A delivery robot looks round through a horizontal slit in its base, with a laser scanner that pokes up through a plate. This part hangs the scanner under that plate. Datum: the plate's underside, at the middle of its 59 mm square opening; x right, y ahead, z up, in mm.

- Scanner: 56 mm square, 110 g. Its underside must lie at z −12, so that the beam runs in the middle of the slit.
- It has four M2.5 threads, 7 mm deep, on a 43 mm square in its underside. Its lead leaves the rear face, 5 mm above the underside.
- The plate carries two M4 studs at x ±44, y 0, which stand 7 mm down.
- The slit is 30 mm high and its far edge lies about 420 mm behind, so a tilt of little more than 2 degrees blinds the beam.
- Fitted from below; 2,000 a year.

The scanner has to hang 12 mm below a plate and stay level. A strip bent to a hat does both: the floor carries the scanner and two flanges lie flat against the plate. I cut it from 2 mm 5052 aluminium, which bends cleanly at a 2 mm radius; the 110 g load is no concern.

The strip is 56 mm long in y and 100 mm wide over its flanges. The legs stand 66 mm apart inside, 5 mm clear of the scanner on each side. The flat of the flange starts at x 37, so an M4 nut on the stud at x 44 clears the bend. Sheet and nut take 5.2 of the stud's 7 mm.

Front and rear stay open, which lets the lead out without a cut-out. Four 2.9 mm holes take the scanner's screws, and 4.5 mm holes fit the studs.

CAD program (CadQuery, mm):

```python
"""Lidar cradle. Here z = 0 is the scanner's underside, 12 mm below the plate's underside; x and y are as in the brief."""

import cadquery as cq

SLIT_FLOOR = 205
PLATE = 3
LINER = 2
MIDDLE_TOP = SLIT_FLOOR - LINER
MIDDLE_Z = MIDDLE_TOP - PLATE
CLEAR = {2.5: 2.9, 3: 3.4, 4: 4.5, 5: 5.5, 6: 6.6, 8: 9}  # clearance holes, ISO 273
LIDAR_Z = 188
LIDAR_SCREWS = 43
CRADLE_T, CRADLE_HALF, CRADLE_END, CRADLE_L, CRADLE_STUD_X = 2, 33, 50, 56, 44

top = MIDDLE_Z - LIDAR_Z
leg = CRADLE_HALF + CRADLE_T  # outer face of the legs

cradle = (
    cq.Workplane("XZ")
    .polyline([
        (-CRADLE_END, top),
        (-CRADLE_HALF, top),
        (-CRADLE_HALF, 0),
        (CRADLE_HALF, 0),
        (CRADLE_HALF, top),
        (CRADLE_END, top),
        (CRADLE_END, top - CRADLE_T),
        (leg, top - CRADLE_T),
        (leg, -CRADLE_T),
        (-leg, -CRADLE_T),
        (-leg, top - CRADLE_T),
        (-CRADLE_END, top - CRADLE_T),
    ])
    .close()
    .extrude(CRADLE_L / 2, both=True)
)

# inside of the bends, then outside
cradle = (
    cradle.edges("|Y")
    .filter(lambda e: abs(e.Center().x) < leg + 1 and -CRADLE_T / 2 < e.Center().z < top - CRADLE_T / 2)
    .fillet(CRADLE_T)
)
cradle = (
    cradle.edges("|Y")
    .filter(lambda e: abs(e.Center().x) < leg + 1 and not -CRADLE_T / 2 < e.Center().z < top - CRADLE_T / 2)
    .fillet(2 * CRADLE_T)
)

result = (
    cradle.copyWorkplane(cq.Workplane("XY", origin=(0, 0, top)))
    .rarray(LIDAR_SCREWS, LIDAR_SCREWS, 2, 2)
    .hole(CLEAR[2.5])
    .copyWorkplane(cq.Workplane("XY", origin=(0, 0, top)))
    .pushPoints([(-CRADLE_STUD_X, 0), (CRADLE_STUD_X, 0)])
    .hole(CLEAR[4])
)
```
